- Top frame and carrying handle of a pool robot. The owner lifts it full by one side: 100 N upward at (172, 0, 160).
- Datum: robot centre, z 0 at the floor.
- Cover: vaulted, from z 162 at radius 100 to 114 at 220. Four seats at (±160, ±91.5), z 123, in beds 2 deep, with 3.5 mm screws from below into separate nuts, 8.7 across, each with a cap 19 across and 1.1 thick that lies in the foot. Under each arm a hand recess, 110 wide, runs from x ±136 out through the cover's side, with its floor at z 107 or lower.
- Dome: flat top at z 232. On it slides a switch plate, 30 wide and 2 thick. Its tab, 22.5 × 6.8, stands up to z 248 and moves between y −21 and 0.8; the frame keeps it in and stops it.
- Charge lights at y 55, in a window 39 × 8, must stay visible.
- Charging plug enters from the rear at (0, −115, 192).
- A 3 mm retrieval cord is tied on top.
- Sun and chlorine; 20,000 a year.

It is the most handled piece and always in the sun, so I mould it in coloured ASA. A crown crosses the dome, and an arm runs down each side and spreads to two feet. Everything is hollow from below with a skin of about 2.5 mm, so the mould opens straight.

Lifting at x 172 loads the near feet most. Balancing about the screws gives 104 N on that pair, or 52 N each. Each foot lies 1.8 mm deep in its bed in the cover, which takes side loads, and has a well with a 2.5 mm floor for the nut to clamp. Between the feet the arm's edge is open below for 123 mm, room for a hand, with a lip turned up along it. The lift itself still needs a test.

In the crown, a slot from y −21.1 to 1 stops the tab at both ends. An opening of 43 × 12 mm with a bevelled edge shows the lights, and a notch stays clear over the plug. Four holes of 4 mm are meant for the cord, but only 1.3 mm is free under them, so it has to go round an arm.

CAD program (CadQuery, mm):

```python
"""Handle frame."""

from math import acos, atan2, cos, degrees, hypot, radians, sin, tan
import cadquery as cq

SKIN = 2.5  # dome, handle frame and small mouldings
RIM = [(200, 0), (198, 45), (193.5, 81), (186.5, 101), (176, 115), (156, 132), (133, 147), (98, 167), (63, 185), (35, 197), (12, 205.5), (0, 207.5)]
RIM_R = 196  # mean distance of the six faces from the centre
COVER_BAND_Z = 99
SIDE_SLOPE = 0.44
TOP_ARC = [(100, 162.5), (170, 143), (220, 114)]  # radius and height of the cover's top
FOOT_SCREW, FOOT_SEAT_Z = (160, 91.5), 123
LIGHT_Y, LIGHT = 55, (43, 12)
BEZEL_Z, BEZEL_TILT, BEZEL = 229.3, 28, 1  # the bevel round the light window
CROWN = [(0, 243, 67, 222, 71, 216.3, 235), (23, 242.3, 63, 223.5, 67.5, 218, 234.5), (35, 241, 47, 230.5, 51.5, 224.5, 234),
         (48, 239, 30.5, 235, 35.5, 229.2, 233.5)]
ARM = [CROWN[-1], (56, 236.2, 29.5, 232.6, 35, 227.2, 231), (70, 229.8, 30.5, 226, 37, 218.5, 222), (88, 220.5, 34, 216, 42, 206, 210),
       (112, 206.5, 43, 200.5, 52, 188, 196),
       (136, 190.5, 53, 182.5, 63, 167, 180), (160, 173, 62, 163.5, 73, 144, 163), (188, 151, 70, 142, 83, 118, 141)]
WINDOW = [(85, -20), (153, -50), (161, -20), (161, 20), (153, 50), (85, 20)]
SADDLE = [(37, 240, 37, 232.5), (40, 242.2, 36, 233.5), (56, 237.8, 26, 232.5), (68, 232.2, 22, 227.8), (71, 228.5, 21, 226.3)]  # x, height, half width and height of its foot
EYE_POCKET, EYE_Z, EYES = (49, 59, -13, 13), 235.5, [(55, 8)]  # pockets and holes for the retrieval cord
NOTCH = 5, -64  # half width and end of the notch over the socket
FOOT = [(150, 70.5), (166, 74.8), (169.5, 72.5), (178, 72.5), (178, 60), (205, 60), (205, 112), (161, 116), (145, 98), (152, 80)]
WEB = {151: [(66, 156), (69, 141), (71.8, 141), (69.3, 153), (67.2, 156)], 166: [(73, 140), (74, 132), (77.4, 132), (76.5, 137), (74.2, 140)]}  # from each leg to its foot: y and z at two x
FOOT_Z, FOOT_SUNK, FOOT_PROUD = 127, 2, 0.7
GRIP_Y, LIP_Z = 61.5, (152, 159)
CAP_D, CAP_STEM, CAP_T = 19, 9, 1.1
SLOT = 12, -21.1, 1  # half width, rear and front end of the slider's slot
TRACK_Z = 232
BIG = dict(d=3.5, pilot=2.8, boss=7, clear=3.9)
SIGNS = [(1, 1), (-1, 1), (-1, -1), (1, -1)]
SIDES = [cq.Location(), cq.Location((0, 0, 0), (0, 0, 1), 180)]


def group(solids):
    """A workplane that holds all these solids."""
    return cq.Workplane("XY").newObject(solids)


def fourfold(points):
    """The points, mirrored into all four quarters."""
    return sorted({(sx * x, sy * y) for x, y in points for sx, sy in SIGNS})


def quartered(shape):
    """The shape, mirrored into all four quarters."""
    return group([half.moved(side) for side in SIDES for half in (shape, shape.mirror("XZ"))])


def both_sides(shape):
    """The shape, and the same turned half round."""
    return group([shape.moved(side) for side in SIDES])


def rect(half_x, half_y, x=0, y=0):
    return [(x - half_x, y - half_y), (x + half_x, y - half_y), (x + half_x, y + half_y), (x - half_x, y + half_y)]


def span(x0, x1, y0, y1):
    return [(x0, y0), (x1, y0), (x1, y1), (x0, y1)]


def outline(points, r=0, grow=0, z=0):
    """A polygon, given anticlockwise, moved outward by grow, with corners of radius r (one, or one each)."""
    corners, edges = [], []
    for i, point in enumerate(points):
        here = cq.Vector(*point, z)
        come = (here - cq.Vector(*points[i - 1], z)).normalized()
        go = (cq.Vector(*points[(i + 1) % len(points)], z) - here).normalized()
        turn = atan2(come.cross(go).z, come.dot(go))
        out = cq.Vector(come.y + go.y, -come.x - go.x, 0).normalized()
        here = here + out * (grow / cos(turn / 2))
        radius = r[i] if isinstance(r, list) else r
        radius = radius and max(radius + (grow if turn > 0 else -grow), 0.3)
        back = radius * abs(tan(turn / 2))
        corners.append((here - come * back, here - out * (back * tan(turn / 4)), here + go * back, radius))
    for before, (start, middle, end, radius) in zip(corners[-1:] + corners, corners):
        edges.append(cq.Edge.makeLine(before[2], start))
        if radius:
            edges.append(cq.Edge.makeThreePointArc(start, middle, end))
    return cq.Wire.assembleEdges(edges)


def prism(points, z0, z1, draft=1, r=0, grow=0):
    """That outline at z0, narrowing toward z1 by the draft angle."""
    return cq.Solid.makeLoft([outline(points, r, grow, z0), outline(points, r, grow - tan(radians(draft)) * abs(z1 - z0), z1)], True)


def post(at, d, root, tip, draft=0.6):
    """A boss or core pin along z, d across at its tip."""
    height = abs(tip - root)
    start, way = cq.Vector(*at, root), cq.Vector(0, 0, tip - root)
    if not draft:
        return cq.Solid.makeCylinder(d / 2, height, start, way)
    return cq.Solid.makeCone(d / 2 + tan(radians(draft)) * height, d / 2, height, start, way)


PLAN_STEPS = [sum(hypot(b[0] - a[0], b[1] - a[1]) for a, b in zip(RIM[:i], RIM[1:i + 1])) for i in range(len(RIM))]


def plan(z, inset=0):
    """The six-sided plan at that height, drawn in by inset."""
    scale = 1 - inset / RIM_R
    return cq.Wire.assembleEdges([
        cq.Edge.makeSpline(
            [cq.Vector(sx * x * scale, sy * y * scale, z) for x, y in RIM],
            tangents=[cq.Vector(0, sy, 0), cq.Vector(-sx, 0, 0)],
            parameters=PLAN_STEPS,
        )
        for sx, sy in SIGNS
    ])


def band(z0, inset0, z1, inset1):
    return cq.Solid.makeLoft([plan(z0, inset0), plan(z1, inset1)], True)


def cover_top(inset=0):
    """All that lies under the cover's vaulted top."""
    start, middle, end = [(r, z - inset * lean) for (r, z), lean in zip(TOP_ARC, (1, 1.08, 1.3))]
    return (
        cq.Workplane("XZ")
        .moveTo(*start)
        .threePointArc(middle, end)
        .lineTo(end[0], 60)
        .lineTo(0, 60)
        .lineTo(0, start[1])
        .close()
        .revolve(360, (0, 0, 0), (0, 1, 0))
    )


def side_slope(z0, z1, inset):
    """All that lies inside the cover's sloping side, which may be carried on upward."""
    return band(z0, 0.4 + inset + (z0 - COVER_BAND_Z) * SIDE_SLOPE, z1, 0.4 + inset + (z1 - COVER_BAND_Z) * SIDE_SLOPE)


def cover_hull(inset=0):
    return cq.Workplane(obj=side_slope(COVER_BAND_Z, 175, inset * 1.1)).intersect(cover_top(inset))


def foot_prisms():
    """The plan of the frame's four feet."""
    return quartered(prism(FOOT, FOOT_Z, 156, 0.6, [2 * (p in FOOT[-3:-1]) for p in FOOT]))


def foot_places():
    return [cq.Location((x, y, 0), (0, 0, 1), degrees(atan2(y, x))) for x, y in fourfold([FOOT_SCREW])]


def stadium(length, width, z0, z1, draft=1):
    return prism(rect(length / 2, width / 2, 0, LIGHT_Y), z0, z1, draft, width / 2 - 0.4)


def frame_section(row, inset=0, sunk=0):
    """Across the frame: a vaulted top, two leaning flanks, and an arched underside."""
    x, high, top_y, top_z, low_y, low_z, under = row
    steep = hypot(1, min(max(abs(x) - 30, 0) / 110, 0.75))
    at = lambda y, z: cq.Vector(x, y, z)
    flank = (at(low_y, low_z) - at(top_y, top_z)).normalized()
    a, b = at(top_y - inset * 0.75, top_z - inset * steep * 0.85), at(low_y - inset * 1.15, low_z) + flank * sunk
    c, d = at(-b.y, b.z), at(-a.y, a.z)
    return cq.Wire.assembleEdges([
        cq.Edge.makeThreePointArc(d, at(0, high - inset * steep), a),
        cq.Edge.makeLine(a, b),
        cq.Edge.makeThreePointArc(b, at(0, under - sunk * 2), c),
        cq.Edge.makeLine(c, d),
    ])


def frame_loft(inset=0, sunk=0):
    """The crown and both arms, each through its sections."""
    flip = lambda rows: [(-row[0], *row[1:]) for row in rows[::-1]]
    return group([
        cq.Solid.makeLoft([frame_section(row, inset, sunk) for row in rows])
        for rows in (flip(ARM), flip(CROWN[1:]), flip(CROWN[1:2]) + CROWN[:2], CROWN[1:], ARM)
    ])


def frame_windows(grow=0):
    return both_sides(prism(WINDOW, 150, 240, -1.5, [3, 7, 30, 30, 7, 3], grow - 0.6))


def grip_openings():
    return both_sides(prism(span(140, 220, -GRIP_Y, GRIP_Y), LIP_Z[0] + 0.3, 110, -1))


def cover_height(r):
    """Height and slope of the cover's top at that radius."""
    arc = cq.Edge.makeThreePointArc(*(cq.Vector(x, z, 0) for x, z in TOP_ARC))
    centre, radius = arc.arcCenter(), arc.radius()
    lean = acos((r - centre.x) / radius)
    return centre.y + radius * sin(lean), 90 - degrees(lean)


CAP_Z, CAP_SLOPE = cover_height(hypot(*FOOT_SCREW))
CAP_PLANE = cq.Plane(
    origin=(0, 0, CAP_Z + FOOT_PROUD + 0.1),
    xDir=(cos(radians(CAP_SLOPE)), 0, -sin(radians(CAP_SLOPE))),
    normal=(sin(radians(CAP_SLOPE)), 0, cos(radians(CAP_SLOPE))),
)


def cap_disc(d, top, deep):
    """A disc that lies in the slope of a foot, with an upright edge."""
    layer = cq.Workplane(CAP_PLANE).workplane(offset=-deep).rect(80, 80).extrude(deep + top)
    return cq.Workplane(obj=post((0, 0), d, CAP_Z - 10, CAP_Z + 15, 0)).intersect(layer).val()


def foot_well():
    below = cq.Workplane(CAP_PLANE).workplane(offset=-0.6).rect(80, 80).extrude(-40)
    return cq.Workplane(obj=post((0, 0), CAP_STEM + 4.2, 150, FOOT_SEAT_Z, 1)).intersect(below).val()


def saddle():
    """The raised shoulder where each arm leaves the crown."""
    def section(x, high, half, low):
        a, b = cq.Vector(x, -half, low), cq.Vector(x, half, low)
        return cq.Wire.assembleEdges([cq.Edge.makeThreePointArc(a, cq.Vector(x, 0, high), b), cq.Edge.makeLine(b, a)])
    return cq.Solid.makeLoft([section(*row) for row in SADDLE], True)


def light_bezel():
    plane = cq.Plane(origin=(0, LIGHT_Y, BEZEL_Z), xDir=(1, 0, 0), normal=(0, sin(radians(BEZEL_TILT)), cos(radians(BEZEL_TILT))))
    half = LIGHT[1] / 2 / cos(radians(BEZEL_TILT))
    return prism(rect(LIGHT[0] / 2, half), -BEZEL - 1.5, 2, -45, half - 0.4, -1.2).moved(cq.Location(plane))


def foot_web():
    upright = cq.Location(cq.Plane.named("YZ"))
    return cq.Solid.makeLoft([outline(points, z=x).moved(upright) for x, points in WEB.items()], True)


def make_handle_frame():
    slot = span(-SLOT[0], SLOT[0], *SLOT[1:])
    notch = span(-NOTCH[0], NOTCH[0], -80, NOTCH[1])
    feet = cq.Workplane("XY").union(foot_prisms()).intersect(cover_hull(-FOOT_PROUD))
    lip = (  # turned up along each grip
        cq.Workplane(obj=band(LIP_Z[0], 20.6, LIP_Z[1], 23.4))
        .cut(band(LIP_Z[0] - 1, 25.7, LIP_Z[1] + 1, 25.3))
        .intersect(prism(rect(220, GRIP_Y - 0.2), 150, 165, 3))
    )
    hollow = (
        cq.Workplane("XY")
        .union(frame_loft(SKIN, 3))
        .intersect(side_slope(110, 250, FOOT_SUNK))
        .cut(frame_windows(SKIN))
        .cut(group([prism(rect(25, 1.1, sx * 177, sy * (GRIP_Y + 1.6)), 120, 180, -0.6) for sx, sy in SIGNS]))
        .cut(both_sides(prism(span(*EYE_POCKET), EYE_Z - 2.2, 245, -3, 1, 2)))
        .cut(group([
            prism(slot, TRACK_Z + 2.6, 245, -1, 0, 2.2),
            prism(notch, 212, 230, -1, 0, 2.2),
            stadium(LIGHT[0] + 4, LIGHT[1] + 4, 215, 240, -1),
        ]))
    )
    frame = (
        cq.Workplane("XY")
        .union(frame_loft())
        .intersect(side_slope(FOOT_Z, 250, -FOOT_PROUD * 1.1 + 0.1))
        .union(both_sides(saddle()))
        .union(feet)
        .union(lip)
        .cut(frame_windows())
        .cut(hollow)
        .union(quartered(foot_web()))
        .cut(cover_hull(FOOT_SUNK - 0.2))
        .cut(grip_openings())
        .cut(group([prism(slot, TRACK_Z + 2, 250, -2), prism(notch, 212, 230, -2), stadium(*LIGHT, 215, 240, -1)]))
        .cut(light_bezel())
        .cut(both_sides(prism(span(*EYE_POCKET), EYE_Z, 245, -8, 1)))
        .cut(group([post(at, 4, EYE_Z - 4, EYE_Z + 1, 0) for at in fourfold(EYES)]))
    )
    # Each foot has a well, whose floor the cap clamps to the cover
    well, disc = foot_well(), cap_disc(CAP_D + 0.6, 3, CAP_T + 0.25)
    return (
        frame
        .union(group([well.moved(place) for place in foot_places()]))
        .cut(group([disc.moved(place) for place in foot_places()]))
        .cut(group([post(at, CAP_STEM, 150, FOOT_SEAT_Z + SKIN) for at in fourfold([FOOT_SCREW])]))
        .cut(group([post(at, BIG["clear"], FOOT_SEAT_Z - 1, FOOT_SEAT_Z + 4, 0) for at in fourfold([FOOT_SCREW])]))
    )


result = make_handle_frame()
```
